The carriage of a vertical machine runs on rails at both sides of a column. On each side one part ties two ball blocks to the rest of the carriage. Use x forward from the column's axis and y up from the carriage's middle.

- Blocks: centres at (0, ±42), each 77.5 mm long; M5 threads 6 mm deep at 32 mm across and 36 mm along.
- Cross plate, 15 mm thick, from x = -60.6 to -45.6: M6 threads in its edge at y = -65, 0 and 65. The edge stops 0.2 to 0.7 mm short of the plane of the blocks' faces, as the blocks measure; a shim fills the gap, so that no block is strained.
- Switch flag across the front, its back at x = 35: two M4 screws at y = ±8.
- On the outer face: a switch (left) or a bracket (right), up to 24 mm wide, centred on x = 28, with M4 screws at y = 52 and 72.
- A lifted bar sets a 10 mm wide foot on the top edge at (0, 82), with 59 N.

The chambers' overhang puts 45 N m on each side. Make 24 a year, preferably one part for left and right.

The blocks and the cross plate's shim meet one flat plane, so this is a plate: 95.6 x 164 x 10 mm, milled from 6061-T6. The height puts the top edge at 82 mm for the lifted bar and covers both blocks. The 10 mm thickness gives the bar's foot its full width to stand on.

The overhang loads each block with 45 / 0.084 = 536 N, which four M5 screws hold easily. Their heads are sunk 5.5 mm, because the switch or the bracket lies partly over one of them. That leaves 4.5 mm under each head, and an M5 x 10 screw enters the block by 5.5 of its 6 mm.

Turned upside down, the left plate becomes the right one if the holes are symmetrical about the middle. I therefore repeat the M4 threads at y = -52 and -72; two spare threads in each plate save a second part.

The flag's two M4 threads go into the front edge, 11 mm deep.

The model, in build123d:

```python
"""Carriage side."""

import math
from typing import NamedTuple
from build123d import *

X = Vector(1, 0, 0)
Z = Vector(0, 0, 1)
SIDES = (-1, 1)
CUT = Mode.SUBTRACT
STANDING = (Align.CENTER, Align.CENTER, Align.MIN)
PITCH = {2.5: 0.45, 3: 0.5, 4: 0.7, 5: 0.8, 6: 1, 8: 1.25, 12: 1.75}
TAP_DRILL = {2.5: 2.05, 3: 2.5, 4: 3.3, 5: 4.2, 6: 5, 8: 6.8, 12: 10.2}
CLEARANCE = {2.5: 2.9, 3: 3.4, 4: 4.5, 5: 5.5, 6: 6.6, 8: 9}
COUNTERBORE = {4: 8, 5: 10, 6: 11}
LEAD_IN = 0.5
P = 45
COLUMN_Y = 67.5
TOOTH_PITCH = 10
PULLEY_TEETH = 28
BELT_BACK = 1
LEAD = TOOTH_PITCH * PULLEY_TEETH
PITCH_R = LEAD / (2 * math.pi)
BLOCK_HOLES = (36, 32)
SENSOR_T = 11
SENSOR_GAP = 1.5
PLATE_T = 15
PLATE_Y = COLUMN_Y - PITCH_R - BELT_BACK
SIDE_T, SIDE_H = 10, 164
SIDE_NEAR, SIDE_FAR = PLATE_Y - PLATE_T - COLUMN_Y, P / 2 + SENSOR_T + SENSOR_GAP
BLOCK_SPREAD = 42
EDGE_SCREWS = (-65, 0, 65)
FLAG_SCREWS = 16
SEAT_AT, SEAT_SCREWS = 28, (52, 72)  # x and y of the screws for the switch or the bracket on the outer face


class Drilling(NamedTuple):
    kind: str
    size: float
    at: Vector
    way: Vector
    depth: float
    sink: float = 0


def drilled(d, points, way, depth):
    return [Drilling("drilled", d, Vector(at), way, depth) for at in points]


def tapped(m, points, way, depth, blind=True):
    """In a blind hole the tap drill runs on three pitches past the thread."""
    return [Drilling("tapped", m, Vector(at), way, depth, 3 * PITCH[m] * blind) for at in points]


def counterbored(m, points, way, depth, sink):
    return [Drilling("counterbored", m, Vector(at), way, depth, sink) for at in points]


def drill_size(kind, size):
    return round(size - (0.2 if size <= 13 else 0.5), 1) if kind == "reamed" else {"tapped": TAP_DRILL, "counterbored": CLEARANCE}.get(kind, {}).get(size, size)


def drill_point(d):
    return d / 2 / math.tan(math.radians(118 / 2))


def facing(at, z=Z, x=None):
    return Plane(origin=at, x_dir=x, z_dir=z).location


def grid(dx, dy, z, centre=(0, 0)):
    return [(centre[0] + i * dx / 2, centre[1] + j * dy / 2, z) for i in SIDES for j in SIDES]


def block(x, y, z, mode=Mode.ADD):
    """A box; each size is a span, or a length about the origin."""
    spans = [sorted(s) if isinstance(s, tuple) else (-s / 2, s / 2) for s in (x, y, z)]
    with Locations(tuple((a + b) / 2 for a, b in spans)):
        Box(*(b - a for a, b in spans), mode=mode)


def rods(d, points, way, length, mode=Mode.ADD):
    with Locations(*[facing(at, way) for at in points]):
        Cylinder(d / 2, length, align=STANDING, mode=mode)


def lead_in(d, at, way, size=LEAD_IN):
    with Locations(facing(at, way)):
        Cone(d / 2 + size, d / 2, size, align=STANDING, mode=CUT)


def drill(holes):
    for kind, size, way, depth, sink in dict.fromkeys((h.kind, h.size, tuple(h.way), h.depth, h.sink) for h in holes):
        points = [h.at for h in holes if (h.kind, h.size, tuple(h.way), h.depth, h.sink) == (kind, size, way, depth, sink)]
        rods(CLEARANCE[size] if kind == "counterbored" else size, points, way, depth, CUT)
        if kind == "counterbored":
            rods(COUNTERBORE[size], points, way, sink, CUT)
        elif sink:
            d = drill_size(kind, size)
            rods(d, points, way, depth + sink, CUT)
            with Locations(*[facing(at + Vector(way) * (depth + sink), way) for at in points]):
                Cone(d / 2, 0, drill_point(d), align=STANDING, mode=CUT)
        if kind == "reamed":
            for at in points:
                lead_in(size, at, way)


M5_SINK = 5.5
SIDE_BLOCK_SCREWS = [at for y in SIDES for at in grid(*BLOCK_HOLES[::-1], SIDE_T, (0, y * BLOCK_SPREAD))]
SIDE_EDGE_SCREWS = [(SIDE_NEAR + PLATE_T / 2, y, SIDE_T) for y in EDGE_SCREWS]
SIDE_FLAG_SCREWS = [(SIDE_FAR, y * FLAG_SCREWS / 2, SIDE_T / 2) for y in SIDES]
CARRIAGE_SIDE_HOLES = (counterbored(5, SIDE_BLOCK_SCREWS, -Z, SIDE_T, M5_SINK) + drilled(CLEARANCE[6], SIDE_EDGE_SCREWS, -Z, SIDE_T) + tapped(4, SIDE_FLAG_SCREWS, -X, 11)
                       + tapped(4, [(SEAT_AT, end * y, SIDE_T) for end in SIDES for y in SEAT_SCREWS], -Z, SIDE_T, False))

with BuildPart() as side:
    block((SIDE_NEAR, SIDE_FAR), SIDE_H, (0, SIDE_T))
    drill(CARRIAGE_SIDE_HOLES)

result = side.part
```
